Solder joints on a circuit board face the metal floor of a motor's end cover, only 0.7 mm away. Keep them apart electrically, at 48 V and near 100 °C.

Sizes from the shaft axis, x toward the connector:
- Cover floor: eight-sided, flat out to 24.85 at its sides. A bearing hub stands in the middle, and its root fillet ends at 38.2 across. On the x side the floor runs out to the cover's edge at x = 27.86; beyond that the opening's walls are plastic.
- Board: a ring of similar outline, with a neck 15.2 wide that leaves through an opening 16.5 wide on the x side, out to x = 29.
- Soldered pins at radius 25.9, ±22.5° and ±67.5°.

The piece lies on the floor and is trapped by the board. It carries no load. Yearly need: 50,000.

Polyester film of 0.25 mm insulates far beyond 48 V and still leaves 0.45 mm to the pin tips. It is stiff enough to drop in flat, and a steel-rule die cuts it in one stroke.

The outline is an octagon with flats at 24.6, so it lies inside the floor's edge fillet and doesn't ride up. The 38.4 hole clears the hub's root fillet by 0.1 a side for the same reason.

A tongue 15.2 wide runs out to x = 28 and covers the board's neck where it crosses the cover's edge. It also keeps the film from turning. The outline's corners are rounded to 1 mm.

CAD program (CadQuery, mm):

```python
"""Insulating film."""

import math

import cadquery as cq

FRAME = 56
POLES = 8
POLE_PITCH = 360 / POLES
NECK_W = 15.2
FILM_T, FILM_AT, FILM_HOLE = 0.25, 24.6, 38.4


def octagon(apothem):
    radius = apothem / math.cos(math.radians(POLE_PITCH / 2))
    angles = [math.radians((i + 0.5) * POLE_PITCH) for i in range(POLES)]
    return [(radius * math.cos(a), radius * math.sin(a)) for a in angles]


neck = cq.Workplane("XY").box(FRAME / 2, NECK_W, FILM_T, centered=(False, True, False))

film = (
    cq.Workplane("XY")
    .polyline(octagon(FILM_AT))
    .close()
    .extrude(FILM_T)
    .union(neck)
    .edges("|Z")
    .fillet(1)
    .cut(cq.Workplane("XY").circle(FILM_HOLE / 2).extrude(FILM_T))
)

result = film
```
